Left half of the drive housing on an exercise bike, 20,000 a year, indoors. Datum: pedal axle at the bike's centre plane; x forward, y up, z left.

- It hides a 250 mm pulley on the axle and a 240 mm flywheel at (-265, -124). Hidden parts reach z = 64.
- The right half meets it at z = 0. Tapping screws 4.2 x 19 come from there, heads at z = -2.5, at (-4, 205), (143, 144), (-36, -232) and (-375, 63). At the first and third, a frame lug fills z = 0 to 3.
- The base tube's side is at z = 40, its top at y = -257, with holes for 4.2 x 13 screws at (-203, -272) and (-407, -272).
- A 330 mm disc turns with the crank, its rim at z = 79 to 83.
- A top cover 95 mm wide lies on a plane through (-96, 200), rising 22.5° forward.
- The pedal sweeps past from z = 102.

The brake inside gives off up to 190 W.

A large, light shell with many fixing points suits injection moulding. I choose ABS with a 3 mm wall and 2° of draft, open toward the centre plane, so that it leaves the mould in one pull.

The shell is 79 mm deep round the drive and 65 mm deep along the top and at the vents. Its opening is 334 mm across, leaving 2 mm round the turning disc, with a raised rim that ends at z = 84, well inside the pedal's path.

The four joining screws bite into bosses with 3.3 mm pilot holes, 14.5 mm long. Two of the bosses start at z = 3 to leave room for the lugs. At the base tube, two sunk seats stand on the tube's side and have 5.5 mm clearance holes, so the screws pull plastic straight onto steel.

Notches clear the tube and open the shell under the top cover. Four slots, 5 mm wide and low down, let air in.

CAD program (FreeCAD, mm):

```python
"""Left cover. It is drawn at positive z and mirrored at the end: in the result z points right, and the cover lies at negative z."""

import FreeCAD as App
import Part
from FreeCAD import Vector
from math import atan2, copysign, cos, degrees, radians, sin, tan

RAIL_W, RAIL_H, RAIL_Z = 80, 40, 55
RAIL_TOP = RAIL_Z + RAIL_H / 2
AXLE_X = 976
AXLE_Z = 332
SLOPE, SLOPE_HEIGHT = 22.5, 235  # the housing's top, from the flywheel's centre
FLY_X = 711
FLY_Z = 208
WALL = 3
DRAFT = 2
UPPER_HALF = 65
LOWER_HALF = 79
DISC_R = 165
UPPER_OUTLINE = [(-531, -294, 14), (-24, -294, 25), (-4, -192, 20), (24, 200, 14), (2, 240.9, 14), (-472, 44.6, 60)]
LOWER_OUTLINE = [(-535, -296, 14), (-187, -296, 60), (-86, -224, 200), (74, -197, 190), (184, -117, 190), (214, 18, 220),
                 (166, 166, 14), (94, 210, 300), (14, 238, 14), (-216, 134, 700), (-410, -36, 700), (-516, -186, 14)]
COVER_SCREWS, COVER_NOSE = [(-4, 205), (143, 144), (-36, -232), (-375, 63)], 12
LUG_SCREWS = [COVER_SCREWS[0], COVER_SCREWS[2]]  # these pass through the frame's lugs
RAIL_SCREWS, COVER_PADS = [(-203, -272), (-407, -272)], [(-451, -182), (-491, -268)]
VENTS = [((-61, -274), (-31, -267)), ((-49, -261), (-28, -256)), ((-37, -248), (-25, -245)), ((-24, -234), (-22.5, -233.5))]
TOP_X = 280
COVER_LUG_T = 3


def outline(points, inset=0, z=0):
    """A closed wire at height z from counterclockwise corners (x, y) or (x, y, radius), moved inward by inset."""
    corners = []
    for i, corner in enumerate(points):
        before, after = points[i - 1], points[(i + 1) % len(points)]
        p, r = Vector(*corner[:2], z), corner[2] if len(corner) > 2 else 0
        u = (Vector(*before[:2], z) - p).normalize()
        v = (Vector(*after[:2], z) - p).normalize()
        half = u.getAngle(v) / 2
        turn = v.cross(u).z  # negative at a hollow corner
        p = p + (u + v) * (inset / turn)
        if r:
            r -= copysign(inset, turn)
        middle = p + (u + v) * (r / 2 / tan(half) / (1 + sin(half)))
        corners.append((r, p + u * (r / tan(half)), middle, p + v * (r / tan(half))))
    edges = []
    for i, (r, start, middle, end) in enumerate(corners):
        if r:
            edges.append(Part.Arc(start, middle, end).toShape())
        edges.append(Part.LineSegment(end, corners[(i + 1) % len(corners)][1]).toShape())
    return Part.Wire(edges)


def pad(points, height, lean=1, edge=0, inset=0, base=0, plane=None):
    """An outline raised from base to height with draft and a round top edge; inset gives the room inside a wall."""
    top = height - inset
    narrowing = (top - base) * tan(radians(lean))
    body = Part.makeLoft([outline(points, inset, base), outline(points, inset + narrowing, top)], True, True)
    if edge > inset:
        top_face = max(body.Faces, key=lambda face: face.CenterOfMass.z)
        body = body.makeFillet(edge - inset, top_face.Edges)
    if plane:
        body.Placement = plane
    return body


def peg_of(d, start, end, lean=0.7):
    """A round post that is d across at start and widens toward end."""
    return Part.makeCone(d / 2, d / 2 + (end - start) * tan(radians(lean)), end - start, Vector(0, 0, start))


def rod(d, start, end):
    return Part.makeCylinder(d / 2, end - start, Vector(0, 0, start))


def well(mouth, floor, nose=0, hole=4.5):
    """A sunk screw seat that reaches from a cover's outside down to floor: its body and its hole. With a nose, the screw cuts into it."""
    body = peg_of(13, floor + nose, mouth)
    if nose:
        body = body.fuse(peg_of(9, floor, floor + nose + 1))
    bore = peg_of(9, floor + nose + 2.5, mouth + 12).fuse(rod(3.3 if nose else hole, floor - 1, floor + nose + 3))
    return body, bore


def cover_body(inset=0):
    """The cover's outside or, inset, the room in it."""
    return pad(UPPER_OUTLINE, UPPER_HALF, DRAFT, 10, inset).fuse(pad(LOWER_OUTLINE, LOWER_HALF, DRAFT, 8, inset))


def cover_notches():
    """Openings at the parting for the base tube and under the top cover."""
    c, s = cos(radians(SLOPE)), sin(radians(SLOPE))
    top = App.Placement(
        Vector(FLY_X - AXLE_X + TOP_X * c - SLOPE_HEIGHT * s, FLY_Z - AXLE_Z + TOP_X * s + SLOPE_HEIGHT * c, 0),
        App.Rotation(Vector(c, s, 0), Vector(0, 0, -1), Vector(-s, c, 0), "XZY"),
    )
    return [pad([(-600, -340), (20, -340), (20, RAIL_TOP - AXLE_Z + 1), (-600, RAIL_TOP - AXLE_Z + 1)], RAIL_W / 2 + 0.5, base=-1),
            pad([(-260, -36, 35), (-90, -41.5, 200), (77, -42, 14), (78.5, 0, 0), (77, 42, 14), (-90, 41.5, 200), (-260, 36, 35)],
                5, 0, base=-8, plane=top)]


def cover_wells(nose):
    seats = [((x, y), well((UPPER_HALF if y < -200 or x < -300 else LOWER_HALF) - 1, COVER_LUG_T if (x, y) in LUG_SCREWS else 0, nose))
             for x, y in COVER_SCREWS]
    seats += [(spot, well(LOWER_HALF - 1, RAIL_W / 2, hole=5.5)) for spot in RAIL_SCREWS]
    return [[shape.translated(Vector(*spot, 0)) for shape in shapes] for spot, shapes in seats]


def cover(nose):
    rear = UPPER_OUTLINE[-1][:2], UPPER_OUTLINE[0][:2]
    panel = App.Placement(
        Vector(*rear[0], 0),
        App.Rotation(Vector(0, 0, 1), degrees(atan2(rear[1][1] - rear[0][1], rear[1][0] - rear[0][0]))),
    )
    shell = (
        cover_body()
        .fuse(pad([(92, -1.4), (166, -1.4), (166, 6), (92, 6)], 52, DRAFT, plane=panel))  # raised panel on the rear face
        .cut(cover_body(WALL))
    )
    for spot in COVER_PADS:
        shell = shell.fuse(Part.makeCone(14, 13.5, 1.2, Vector(*spot, LOWER_HALF)))
    for start, end in VENTS:
        a, b = Vector(*start, UPPER_HALF), Vector(*end, UPPER_HALF)
        along = (b - a).normalize() * 2.5
        side = Vector(-along.y, along.x, 0)
        slot = Part.Wire([
            Part.LineSegment(a - side, b - side).toShape(),
            Part.Arc(b - side, b + along, b + side).toShape(),
            Part.LineSegment(b + side, a + side).toShape(),
            Part.Arc(a + side, a - along, a - side).toShape(),
        ])
        shell = shell.cut(Part.Face(slot).extrude(Vector(0, 0, -2 * WALL)))
    shell = shell.cut(rod(2 * DISC_R + 32, LOWER_HALF - 5, LOWER_HALF + 1))
    profile = outline([(DISC_R + 21, -1), (DISC_R + 7, 5, 5), (DISC_R + 2, 5), (DISC_R + 2, 2), (DISC_R + 6.4, 2), (DISC_R + 17, -WALL), (DISC_R + 21, -WALL)])
    rim = Part.Face(profile).rotated(Vector(0, 0, 0), Vector(1, 0, 0), 90).revolve(Vector(0, 0, 0), Vector(0, 0, 1), 360)
    shell = shell.fuse(rim.translated(Vector(0, 0, LOWER_HALF)))
    for notch in cover_notches():
        shell = shell.cut(notch)
    for body, hole in cover_wells(nose):
        shell = shell.fuse(body).cut(hole)
    return shell.removeSplitter()


result = cover(COVER_NOSE).mirror(Vector(0, 0, 0), Vector(0, 0, 1))
Part.show(result)
```
